A five-plunger pump, driven by a ball screw, fills cartridges and pushes back on this plate, which closes the pump housing and holds its motor. Heights count from the housing's underside, widths from its centre plane. The housing is 216 wide and 75 high; its side walls offer M3 threads at ±104, 20 and 60 up. In front, a 44 mm square bearing housing sits 33 up, with M4 threads at ±16 both ways, and must shift 0.4 mm each way for alignment. Its 26 mm bearings lean on the plate, and a 15 mm nut turns within. Thrust is 470 N when filling at full pressure and 2800 N at most; each 0.1 mm of yield costs 0.008 ml of a dose held to ±0.05 ml. A 60 mm stepper (pilot 36, M4 on a 50 square) sits in front, 114 up, and slides 3 mm for its belt. Behind, a belt cover 83 wide reaches 153 up, with M3 screws at ±34.5, 13 and 146 up. Quantity: 120 yearly.

Stiffness decides the thickness. Held at its sides, 208 mm apart, a 10 mm plate of 6061-T6 yields 470 × 208³ / (48 × 70 000 × 6250) ≈ 0.2 mm. That costs 0.016 ml, a third of the tolerance, and calibration takes out the steady part. At 2800 N the 75 mm high band, less its 22 mm centre hole, reaches 145 600 / 883 ≈ 165 MPa, still below yield.

The outline is 216 mm wide up to 75 mm, then an 83 mm tower to 153 mm for the motor, with R8 corners. It is milled on both faces.

A 22 mm hole lets the nut turn and still leaves a ring for the bearings to lean on. The bearing housing's holes are 4.8 mm, which gives M4 screws the 0.4 mm each way.

Pilot and motor screws have slots with 3 mm of travel. Wider slots from behind hold the nuts, so the motor is tightened from the front alone. The side screws are countersunk.

The model, in CadQuery:

```python
"""Rear plate."""

import cadquery as cq

CLEARANCE = {3: 3.4, 4: 4.5, 5: 5.5, 6: 6.6}


def pair(a, b):
    return [(-a, b), (a, b)]


def four(a, b, centre=(0, 0)):
    return [(centre[0] + i * a, centre[1] + j * b) for i in (-1, 1) for j in (-1, 1)]


MOTOR_PITCH = 50
MOTOR_PILOT = 36
TAKE_UP, NUT_SLOT, NUT_SLOT_SEAT = 3, 7.3, 3.5  # the motor's travel to tension its belt; width of the nuts' slots, and their floor's depth from the front
HEAD_W = 216
HEAD_X = HEAD_W / 2
PUMP_Z = 33
JACKET_TOP = 72
SIDE_T = 8
WALL_T = 10
HOUSING_BACK = 272
LID_T = 3
SIDE_X = HEAD_X - SIDE_T / 2
SIDE_SCREWS = four(SIDE_X, 20, (0, 40))
HOUSING_SCREWS = four(16, 16, (0, PUMP_Z))
HOUSING_HOLE = 4.8  # ISO 273 coarse: the housing is lined up by the ball nut, run back against it, before its screws are tightened
PUMP_CENTRES = 81
PUMP_MOTOR_Z = PUMP_Z + PUMP_CENTRES
MOTOR_SCREWS = four(MOTOR_PITCH / 2, MOTOR_PITCH / 2, (0, PUMP_MOTOR_Z))
TOWER_W = 83
TOWER_TOP = 153
TOWER_R = 8
GUARD_LOW = 6
GUARD_SCREWS = pair(34.5, TOWER_TOP - 7) + pair(34.5, GUARD_LOW + 7)


def across(y):
    """A workplane with x to the right and z upward, at y; it faces the front."""
    return cq.Workplane("XZ", origin=(0, y, 0))


def mirrored(half):
    """A closed outline from its half on the positive side."""
    return half + [(-a, b) for a, b in reversed(half) if a]


back = HOUSING_BACK + WALL_T
plate = (
    across(HOUSING_BACK)
    .polyline(mirrored([(HEAD_X, 0), (HEAD_X, JACKET_TOP + LID_T), (TOWER_W / 2, JACKET_TOP + LID_T), (TOWER_W / 2, TOWER_TOP)]))
    .close()
    .extrude(-WALL_T)
    .edges("|Y")
    .filter(lambda e: abs(e.Center().x) < TOWER_W)
    .fillet(TOWER_R)
)

# Slots for a motor that slides up and down; its nuts lie in the wide ones, and cannot turn.
plate = (
    plate.copyWorkplane(across(HOUSING_BACK))
    .pushPoints([(0, PUMP_MOTOR_Z)])
    .slot2D(TAKE_UP + MOTOR_PILOT + 0.4, MOTOR_PILOT + 0.4, 90)
    .cutBlind(-WALL_T)
    .pushPoints(MOTOR_SCREWS)
    .slot2D(TAKE_UP + CLEARANCE[4], CLEARANCE[4], 90)
    .cutBlind(-WALL_T)
    .copyWorkplane(across(HOUSING_BACK + NUT_SLOT_SEAT))
    .pushPoints(MOTOR_SCREWS)
    .slot2D(TAKE_UP + 2.5 + NUT_SLOT, NUT_SLOT, 90)
    .cutBlind(-WALL_T)
)

plate = (
    plate.copyWorkplane(across(HOUSING_BACK))
    .pushPoints(GUARD_SCREWS)
    .hole(3)
    .pushPoints([(0, PUMP_Z)])
    .hole(22)
    .pushPoints(HOUSING_SCREWS)
    .hole(HOUSING_HOLE)
)

# For ISO 10642.
plate = (
    plate.copyWorkplane(cq.Workplane(cq.Plane(origin=(0, back, 0), xDir=(-1, 0, 0), normal=(0, 1, 0))))
    .pushPoints(SIDE_SCREWS)
    .cskHole(CLEARANCE[3], 2 * 1.12 * 3, 90)
)

result = plate
```
